One shaft carries a servo motor's rotor and drives the machine directly, at 1,500 rpm and up to 70 N m, with 1,470 N of side load 39.5 mm ahead of the mounting face and 490 N axially. Positions are from that face, plus forward. The customer's hub needs 35 h6 out to +79 mm, a 10 mm key 65 mm long and an M12 end thread; the motor's pilot stands at +3.2. A 42 mm lip seal sits from -5.3 to +1.7, a 45 mm bore bearing from -10 to -29 with a circlip ahead of it, and a 30 mm one from -124 to -140. The rotor core and its end rings have a 49.94 mm bore, fill -33 to -119 and bring a 6 mm locating tab, 2.5 mm high. Behind, a 22 mm opening leads to the encoder's 1:10 taper, 11 mm across, from -157 to -167, with an M4 bolt. Yearly quantity: 20,000.

C45 bar is strong enough and can be induction-hardened under the seal's lips. The worst bending is at the relief beside the output shoulder: 1,470 N x 33.5 mm on 34.4 mm diameter gives 12 MPa.

The diameters fall away from a 54 mm collar, so every part slides on from its own end. The front bearing passes the 42 mm seal land and stops against the collar; the core is pressed on from the rear against its other side. A 37 mm shoulder stops the rear bearing.

The output shoulder is at +6 mm, 2.8 mm clear of the pilot, so a hub can seat on it. The keyway is 5 mm deep and open at the shaft's end. A second slot, 6.1 mm wide and open at the rear, takes the core's tabs.

The shaft is turned, slotted, hardened and ground between 60° centres. Reliefs beside the ground seats let the wheel run out, and bearings and hub sit square.

The part in OpenSCAD (millimetres):

```openscad
// Shaft.

$fn = 96;

eps = 0.01;
FILLET_STEPS = 8;

NOSE = 0.5;  // radius in turned inside corners
LEAD_IN = 0.5;  // chamfer on bores, spigots and shoulders
PITCH = [[4, 0.7], [12, 1.75]];
PILOT_H = 3.2;
SHEET = 0.5;
SHEETS = 160;
STACK_FRONT = -36;
STACK = SHEET * SHEETS;
STACK_REAR = STACK_FRONT - STACK;
CORE_SEAT = 50;
TAB_W = 6;
TAB_H = 2.5;
TAB_PLAY = 0.1;
RING_T = 3;
SHAFT_D = 35;
SHAFT_OUT = 79;
SHAFT_FIT = 0.008;
END_M = 12;
END_THREAD = 25;
SHOULDER_Z = 6;  // a hub that seats on the shoulder runs 2.8 clear of the pilot
// keyway's depth and fit
KEY_W = 10;
KEY_H = 8;
KEY_L = 65;
KEYWAY_DEPTH = 5;
KEY_PRESS = 0.02;
SEAL_D = 42;
SEAL_LEAD_D = 38.7;
FRONT_BEARING = [45, 85, 19];  // 6209, fixed
FRONT_BEARING_Z = -29;
REAR_BEARING = [30, 62, 16];  // 6206, floating
REAR_BEARING_Z = -140;
JOURNAL_FIT = 0.012;
FRONT_SEAT_Z = FRONT_BEARING_Z + FRONT_BEARING[2];
REAR_SHOULDER_Z = REAR_BEARING_Z + REAR_BEARING[2];
JOURNAL_Z = -5.5;
COLLAR_D = 54;
REAR_SHOULDER_D = 37;
NECK_D = 20;
CLIP_GROOVE_D = 42.5;
CLIP_GROOVE_W = 1.85;
TAPER_D = 11;
TAPER_Z = -157;
TAPER_L = 10;
TAPER = 0.1;
HUB_M = 4;
HUB_THREAD = 11;

function lean(depth, degrees) = depth * tan(degrees);

function xy(p) = [p[0], p[1]];
function unit(v) = v / norm(v);

// Points of the arc that rounds corner p, between its neighbours a and b.
function arc(a, p, b, r) =
    let (
        u = unit(a - p),
        v = unit(b - p),
        half = acos(u * v) / 2,
        centre = p + unit(u + v) * r / sin(half),
        from = p + u * r / tan(half) - centre,
        start = atan2(from[1], from[0]),
        sweep = sign(cross(-u, v)) * (180 - 2 * half)
    )
    [for (i = [0:FILLET_STEPS])
        let (angle = start + sweep * i / FILLET_STEPS)
        centre + r * [cos(angle), sin(angle)]];

// A closed outline through [a, b] or [a, b, corner radius].
module section(points) {
    n = len(points);
    polygon([for (i = [0:n - 1])
        each len(points[i]) > 2
            ? arc(xy(points[(i + n - 1) % n]), xy(points[i]), xy(points[(i + 1) % n]), points[i][2])
            : [points[i]]]);
}

// Half section of a blind tapped hole along -y: 60 degree centre, thread, tap drill, drill point.
module tapped(size, thread, mouth) {
    pitch = lookup(size, PITCH);
    core = (size - pitch) / 2;
    deep = thread + 2.5 * pitch;
    polygon([
        [0, eps],
        [mouth / 2 + lean(eps, 30), eps],
        [size / 2, -(mouth - size) / 2 / tan(30)],
        [size / 2, -thread],
        [core, -thread],
        [core, -deep],
        [0, -deep - lean(core, 20)]
    ]);
}

// DIN 509 E relief, where a ground seat of radius r meets the shoulder at z; way points from the shoulder along the seat.
function undercut(r, z, way) = [[r, z + way * 2.5], [r - 0.3, z + way * 1.4], [r - 0.3, z, 0.8]];

COLLAR_Z = STACK_FRONT + RING_T;
SEAT_END_Z = STACK_REAR - RING_T - 1.5;
SHAFT_END_Z = TAPER_Z - TAPER_L;
OUTPUT_R = (SHAFT_D - SHAFT_FIT) / 2;
FRONT_JOURNAL_R = (FRONT_BEARING[0] + JOURNAL_FIT) / 2;
REAR_JOURNAL_R = (REAR_BEARING[0] + JOURNAL_FIT) / 2;
TAPER_TIP_R = (TAPER_D - TAPER * TAPER_L) / 2;
SHAFT_FRONT_PATH = [
    [OUTPUT_R - 1, SHAFT_OUT],
    [OUTPUT_R, SHAFT_OUT - 1],
    each undercut(OUTPUT_R, SHOULDER_Z, 1),
    [SEAL_LEAD_D / 2, SHOULDER_Z],
    [SEAL_D / 2, PILOT_H],
    [SEAL_D / 2, JOURNAL_Z, NOSE],
    [FRONT_JOURNAL_R - LEAD_IN, JOURNAL_Z],
    [FRONT_JOURNAL_R, JOURNAL_Z - LEAD_IN],
    each undercut(FRONT_JOURNAL_R, FRONT_BEARING_Z, 1),
    [COLLAR_D / 2 - LEAD_IN, FRONT_BEARING_Z],
    [COLLAR_D / 2, FRONT_BEARING_Z - LEAD_IN],
    [COLLAR_D / 2, COLLAR_Z]
];
SHAFT_REAR_PATH = [
    [TAPER_TIP_R, SHAFT_END_Z],
    [TAPER_D / 2, TAPER_Z, NOSE],
    [NECK_D / 2 - LEAD_IN, TAPER_Z],
    [NECK_D / 2, TAPER_Z + LEAD_IN],
    [NECK_D / 2, REAR_BEARING_Z - 0.5, NOSE],
    [REAR_JOURNAL_R - LEAD_IN, REAR_BEARING_Z - 0.5],
    [REAR_JOURNAL_R, REAR_BEARING_Z],
    each undercut(REAR_JOURNAL_R, REAR_SHOULDER_Z, -1),
    [REAR_SHOULDER_D / 2 - LEAD_IN, REAR_SHOULDER_Z],
    [REAR_SHOULDER_D / 2, REAR_SHOULDER_Z + LEAD_IN],
    [REAR_SHOULDER_D / 2, SEAT_END_Z, 0.8],
    [CORE_SEAT / 2 - 0.4, SEAT_END_Z],
    [CORE_SEAT / 2, SEAT_END_Z + 1.5],
    [CORE_SEAT / 2, COLLAR_Z, NOSE]
];
// 60 degree centres for turning and grinding
END_MOUTH = 15;
HUB_MOUTH = 6;
TAB_SLOT_W = TAB_W + TAB_PLAY;
TAB_SLOT_DEPTH = TAB_H + 0.5;
TAB_SLOT_END = COLLAR_Z - 0.3;

module slot_cutter(mouth, length, width, floor_x) {
    reach = length - width / 2;
    hull()
        for (z = [mouth - reach, mouth + reach])
            translate([floor_x, 0, z])
                rotate([0, 90, 0])
                    rotate_extrude()
                        section([[0, 0], [width / 2, 0, NOSE], [width / 2, KEY_H], [0, KEY_H]]);
}

module turned() {
    rotate_extrude()
        difference() {
            section([
                [0, SHAFT_OUT],
                each SHAFT_FRONT_PATH,
                for (i = [len(SHAFT_REAR_PATH) - 1:-1:0]) SHAFT_REAR_PATH[i],
                [0, SHAFT_END_Z]
            ]);
            // circlip groove
            translate([CLIP_GROOVE_D / 2, FRONT_SEAT_Z])
                square([(COLLAR_D - CLIP_GROOVE_D) / 2, CLIP_GROOVE_W]);
            translate([0, SHAFT_OUT])
                tapped(END_M, END_THREAD, END_MOUTH);
            translate([0, SHAFT_END_Z])
                mirror([0, 1])
                    tapped(HUB_M, HUB_THREAD, HUB_MOUTH);
        }
}

difference() {
    turned();
    // keyway, open at the shaft's end
    slot_cutter(SHAFT_OUT, KEY_L, KEY_W - KEY_PRESS, SHAFT_D / 2 - KEYWAY_DEPTH);
    // slot for the tabs of the rotor laminations, open at the rear
    slot_cutter(SEAT_END_Z, TAB_SLOT_END - SEAT_END_Z, TAB_SLOT_W, CORE_SEAT / 2 - TAB_SLOT_DEPTH);
}
```
